A lifting platform slides on posts in upright tubes, and each tube needs a base. The tube, 110 mm outside, is welded upright on the middle of it. The base stands on a painted, unmachined steel seat with four M16 threads on a 130 mm square. At assembly the tube must shift up to 3 mm any way to line up with its post, and then stay put. The post can push sideways with 49 kN, 245 mm above the seat. From the tube's axis there are 92 mm to a frame plate on one side, 165 mm to a cylinder's foot and, opposite the cylinder, 100 mm to a stiffening plate. A fillet weld joins the seat to the frame plate in the corner between them. The yearly need is 80.

Lining up is the main demand, so the adjustment lies in the holes. Four 22 mm holes give M16 screws 3 mm each way, and thick hardened washers 17 x 45 x 6 (DIN 6340) bridge them. Plain 30 mm washers are too weak: at full shift the hole reaches 11 + 3 = 14 mm from the screw's axis and the screw's head only 12 mm, so a washer 3 mm thick would bear there on a 1 mm rim and dish under the clamp force. The screws stand 92 - 65 = 27 mm from the frame plate, so the wide washers, with 0.5 mm of play on the screw, still clear it by 4 mm.

The base is a 170 mm square of 20 mm S355 plate, laser cut with R15 corners and drilled in a jig. Its half width of 85 leaves 7 mm to the frame plate, and 4 mm after the full shift. With a square lower edge that would clear the plate but not the weld in the corner: a fillet with 8 mm legs would lift the base off its seat. So the lower edge has a 6 mm chamfer, which clears legs of up to 4 + 6 = 10 mm. It runs all round, so that the base fits whichever way it is turned. The tipping moment is 49 kN x 245 mm = 12 kN m. About the chamfered edge, 65 + 85 - 6 = 144 mm from the two stretched screws, that is 42 kN each.

Only friction resists sliding. At 0.15 each screw must clamp with 49 / (4 x 0.15) = 82 kN, so the screws have to be class 10.9 or better and tightened by torque. The 0.15 is for bare steel, and paint creeps and lets the clamp force fade. So the base is masked before it is painted: its whole underside, and on top a 52 mm circle round each hole for the washers at any shift. The seat's designer is asked to mask a 164 mm square in the middle of the four threads, which is the base's 158 mm contact face with 3 mm of shift each way. A seat that comes with paint there must be cleaned to bare steel before the base is screwed down. Steel that is still bare round the base and the washers is painted once the screws are tight.

The part in build123d (millimetres):

```python
"""Guide foot. Its underside, and its top under the washers, stay free of paint."""

from collections import namedtuple
from build123d import *

FOOT = 170
FOOT_BOLT = 65
GUIDE_FOOT_T = 20
GUIDE_FOOT_CHAMFER = 6  # clears the weld between seat and frame plate
CLEAR = {3: 3.4, 4: 4.5, 5: 5.5, 6: 6.6, 8: 9, 10: 11, 12: 13.5, 16: 17.5, 20: 22}
CUT = Mode.SUBTRACT
DOWNWARD = (Align.CENTER, Align.CENTER, Align.MAX)
Holes = namedtuple("Holes", "face spots d depth pitch blind sink")


def sides(v):
    return (-v, v)


def corners(x, y, about=(0, 0)):
    return [(about[0] + i, about[1] + j) for i in sides(x) for j in sides(y)]


def top(z):
    return Plane.XY.offset(z)


def drilled(face, spots, d, depth, sink=0):
    return Holes(face, spots, d, depth, 0, False, sink)


def cut_holes(patterns):
    """Drilled, countersunk and tapped holes; a blind one is drilled three pitches past its thread."""
    for p in patterns:
        with Locations(p.face), Locations(*p.spots):
            Cylinder(p.d / 2, p.depth, align=DOWNWARD, mode=CUT)
            if p.sink:
                Cone(0, p.sink / 2, p.sink / 2, align=DOWNWARD, mode=CUT)
            if p.blind:
                core, deep = (p.d - p.pitch) / 2, p.depth + 3 * p.pitch
                Cylinder(core, deep, align=DOWNWARD, mode=CUT)
                with Locations((0, 0, -deep)):
                    Cone(0, core, 0.6 * core, align=DOWNWARD, mode=CUT)


GUIDE_FOOT_HOLES = [drilled(top(GUIDE_FOOT_T), corners(FOOT_BOLT, FOOT_BOLT), CLEAR[20], GUIDE_FOOT_T)]  # wide: a foot is set to its post

with BuildPart() as foot:
    with BuildSketch():
        RectangleRounded(FOOT, FOOT, 15)
    extrude(amount=GUIDE_FOOT_T)
    chamfer(foot.edges().group_by(Axis.Z)[0], GUIDE_FOOT_CHAMFER)  # all round: the foot fits whichever way it is turned
    cut_holes(GUIDE_FOOT_HOLES)

result = foot.part
```
